Inside a hollow aluminium mast, a sheave carrier runs 1,795 mm to and fro at up to 0.25 m/s, and a part on each side has to keep it centred and stop it turning. The mast's inner walls stand 48 mm from the centre, each with a groove 40 mm wide whose floor is 53 mm out and meets its sides in 1 mm radii. The carrier's plates end 27.5 mm from the centre. Three ground pins of 29.94 mm, at 0, 95 and 220 mm along the mast, stick out of them to 52.5 mm. They must not drift endways. Side loads are light, grit and water get in, and nobody can grease it there. The works needs eighty a year.

Dry running on aluminium under light load suits acetal, which slides without grease and doesn't rust. The shape is a flat bar, milled and bored from sheet and faced to 25 mm, since sheet comes oversize. It isn't laser-cut: acetal this thick melts and burns at the cut, and gives off formaldehyde.

Its thickness fills the space from the carrier's plate to 52.5 mm out, so it enters the groove by 4.5 mm and keeps 0.5 mm from the floor. It is 39.4 mm wide, which leaves 0.3 mm on each side in the 40 mm groove. Sharp long edges would meet the radii in the groove's corners after only 0.17 mm, so the face toward the floor has a 1 mm chamfer all round, which clears them over the whole 0.3 mm.

The three bores are 29.8 mm, 0.14 mm under the pins. The guide is pressed on and grips them, but that grip won't last. Acetal creeps, and over the bore it outgrows steel by 0.0029 mm a kelvin, so even a new guide lets go 48 K above the temperature at which it was pressed on. In bores that went right through, a loose pin would then drift 0.5 mm and scrape the groove's floor. So the bores are blind, 22 mm deep from the plate's side, each with a 3 mm vent hole that lets the air out as the guide is pressed on. Pins that stick out to 52.5 mm would keep the guide 3 mm off the plate, where only 0.5 mm is free, so their designer is asked to end them 49 mm from the centre, which makes them 98 mm long instead of 105 mm. Then 3 mm of acetal covers each end, and the pins need no clips. A loose pin has 0.5 mm to the end of each bore, and if it pushes the guide out, acetal meets the groove's floor, not steel. At 290 mm long, it reaches 35 mm past the outer pins. That length keeps the carrier from tilting, and the 10 mm corner radii keep it from digging in.

The part in CadQuery (millimetres):

```python
"""Yoke guide, for either side of the sheave carrier.

The origin is the centre of the first pin, on the face against the carrier's plate, 27.5 mm from the mast's centre.
The other pins lie toward -Y, and +Z points to the groove's floor.
"""

import cadquery as cq

GROOVE = (53, 20)
PAD_PLAY = 0.3
YOKE_PINS = (0, -95, -220)
YOKE_GUIDE_T = 25
PIN_DEEP, VENT_D = 22, 3  # blind bores keep the pins, which end 49 mm from the mast's centre, off the groove's floor
GUIDE_EDGE = 1  # chamfer that clears the radii in the groove's corners

half = GROOVE[1] - PAD_PLAY
thick = YOKE_GUIDE_T
hole = 29.8
pins = [(0, y) for y in YOKE_PINS]

bar = (
    cq.Workplane("XY")
    .center(0, YOKE_PINS[-1] / 2)
    .rect(2 * half, 35 - (YOKE_PINS[-1] - 35))
    .extrude(thick)
    .edges("|Z")
    .fillet(10)
    .faces(">Z")
    .edges()
    .chamfer(GUIDE_EDGE)
)

vents = cq.Workplane("XY").pushPoints(pins).circle(VENT_D / 2).extrude(thick)  # let the air out as the guide is pressed on
bores = cq.Workplane("XY").pushPoints(pins).circle(hole / 2).extrude(PIN_DEEP)

result = bar.cut(vents).cut(bores)
```
